A free-rolling front wheel for a toy car, 40,000 a year. Distances run outward along the axle from the face of the steering arm that carries it.

- It matches rear wheels 45 mm across.
- Axle: a 2 mm steel rod that turns with the wheel. It ends 6.75 mm out and has a knurl 2.2 mm across from 1.15 to 6.25 mm.
- The wheel's hub is the thrust face against the arm, with 0.15 mm of play.
- At full lock a corner of the car's frame reaches 1.2 mm out. It lies at least 6 mm below the axle and within 13 mm of it.
- A hand on the car puts 22.5 N on the wheel from the floor.

The frame corner decides the section. The rim's inner face lies 0.85 mm out, and a flat disc there would hit the corner. The spokes therefore start 2.15 mm out, which clears it by about 1 mm, and the rim passes outside it.

I mould the wheel in ABS with six waisted spokes, 2.6 mm thick and wider toward the rim. The rim is 5.2 mm wide. The mould parts on a seam 1.3 mm from the outer face; tread and bore are drafted 1.5° both ways from there, so the wheel is 45 mm across only at the seam. A 0.15 mm step on the outer side keeps any mismatch of the mould halves below the running edge.

The hub is 6 mm across and 6.6 mm long, longer than the rim is wide, so only the hub touches the arm. Its 1.98 mm bore is pressed over the knurl and leaves about 1.9 mm of wall.

CAD program (CadQuery, mm):

```python
"""Wheel. The axis is z, the outer side +z; z = 0 is the middle of the hub's length, 3.45 out from the arm's face. Tread and rim are drafted both ways from the seam."""

from math import hypot, radians, tan
import cadquery as cq

DRAFT = 0.5
LEAD_IN = 0.3
WHEEL_BORE = 1.98
WHEEL_D, RIM_W, RIM_BORE, RIM_R, TREAD_SEAM, TREAD_STEP = 45, 5.2, 34.6, 0.6, 1.3, 0.15
SPOKES = 6
SPOKE_T = 2.6
SPOKE_EDGE = [(2, 1.8), (9, 1.9), (17.8, 3.15)]  # radius, half width
HUB_D, HUB_L = 6, 6.6


def turned(profile):
    """Revolves a sketch of (radius, z) about the z axis."""
    return cq.Workplane("XZ").placeSketch(profile).revolve(360, (0, 0, 0), (0, 1, 0))


seam, slope = RIM_W / 2 - TREAD_SEAM, tan(radians(3 * DRAFT))
outer, inner = TREAD_SEAM * slope, (RIM_W - TREAD_SEAM) * slope

rim_points = [
    (RIM_BORE / 2 + inner, -RIM_W / 2), (WHEEL_D / 2 - inner, -RIM_W / 2), (WHEEL_D / 2, seam), (WHEEL_D / 2 - TREAD_STEP, seam),
    (WHEEL_D / 2 - TREAD_STEP - outer, RIM_W / 2), (RIM_BORE / 2 + TREAD_STEP + outer, RIM_W / 2),
    (RIM_BORE / 2 + TREAD_STEP, seam), (RIM_BORE / 2, seam),
]
rim = turned(cq.Sketch().polygon(rim_points + rim_points[:1]).vertices("<Y or >Y").fillet(RIM_R))

left = SPOKE_EDGE
right = [(r, -w) for r, w in SPOKE_EDGE]
spoke = (
    cq.Workplane("XY", origin=(0, 0, seam - SPOKE_T))
    .moveTo(*left[0])
    .threePointArc(left[1], left[2])
    .lineTo(*right[2])
    .threePointArc(right[1], right[0])
    .close()
    .extrude(SPOKE_T)
)
star = spoke
for i in range(1, SPOKES):
    star = star.union(spoke.rotate((0, 0, 0), (0, 0, 1), i * 360 / SPOKES))
star = (
    star.edges("|Z")
    .filter(lambda e: HUB_D / 2 < hypot(e.Center().x, e.Center().y) < HUB_D)
    .fillet(RIM_R)
)

hub_points = [
    (0, -HUB_L / 2), (HUB_D / 2 - inner, -HUB_L / 2), (HUB_D / 2, seam - SPOKE_T), (HUB_D / 2, seam),
    (HUB_D / 2 - outer, HUB_L / 2), (0, HUB_L / 2),
]
hub = turned(
    cq.Sketch().polygon(hub_points + hub_points[:1]).vertices("(<Y or >Y) and (not <X)").fillet(LEAD_IN)
)

wheel = rim.union(star).union(hub)
wheel = wheel.faces(">Z").workplane(origin=(0, 0, 0)).hole(WHEEL_BORE)
wheel = wheel.faces("<Z").edges(cq.selectors.RadiusNthSelector(0)).chamfer(LEAD_IN)

result = wheel
```
